The plastic tank of a spraying drone rests on two metal rails, and is held down by four M6 bolts through its side wings. Plastic creeps, so a bolt tightened on it would soon be loose. Design the part that takes the bolt's force instead.

Datum: the top of the rail, on the bolt's axis.

- Wing: 21 mm thick, resting on the rail. Its slot is 14 mm across the tank and 9.5 mm along it, and its edges are rounded by 3.2 mm at top and bottom.
- A steel washer, 18 mm across, lies on top under the bolt's head.
- Bolt tension: about 6 kN, permanent.
- Moulded tanks vary. From the middle of the slot, the wing must be free to sit 2.5 mm off either way across the tank, and 0.4 mm along it.
- Vibration, wash water, crop chemicals.
- 600 a year.

The slot's narrow side leaves little room: 9.5 mm, less 0.4 mm of play each way, allows 8.7 mm at most. I take 8.5 mm outside and a 6.5 mm bore for the M6 bolt, so the wall is only 1 mm. The wing can then shift 2.75 mm each way across the tank and 0.5 mm along it.

That thin wall decides the alloy. Its section is 23.6 mm², and 6 kN gives 254 MPa. 6061 yields near 275 MPa and would have almost nothing in hand. 7075 works at about half its yield.

The length is 21 mm, the same as the wing's thickness. Washer, sleeve and rail clamp metal to metal, while the washer's rim just overlaps the plastic beside the slot and keeps it down. The part is sawn from drawn tube, tumbled, and then anodised all over, about 15 µm thick and sealed. Left bare, it wouldn't meet the brief: 7075 pits in wash water and crop chemicals, the more so against a steel bolt and washer, and a 1 mm wall has little to lose. About half of the layer grows outward, so the sleeve becomes only some 0.015 mm wider and longer, and the slot has room for that.

CAD program (build123d, mm):

```python
"""Wing sleeve."""

from functools import cache
from build123d import *

WING_H = 21
WING_SLEEVE = (8.5, 6.5)  # outside and bore, before it is anodised all over, 0.015 thick, and sealed
LOW = (Align.CENTER, Align.CENTER, Align.MIN)
CUT = Mode.SUBTRACT


def rod(d, a, b, mode=Mode.ADD):
    """A cylinder from a to b in the piece that is being built."""
    a, b = Vector(a), Vector(b)
    add(Solid.make_cylinder(d / 2, (b - a).length, Plane(a, z_dir=b - a)), mode=mode)


def hole(d, a, b):
    rod(d, a, b, CUT)


def ring(outside, bore, height):
    with BuildPart() as piece:
        Cylinder(outside / 2, height, align=LOW)
        hole(bore, (0, 0, 0), (0, 0, height))
    return piece.part


@cache
def make_wing_sleeve():
    return ring(*WING_SLEEVE, WING_H)


result = make_wing_sleeve()
```
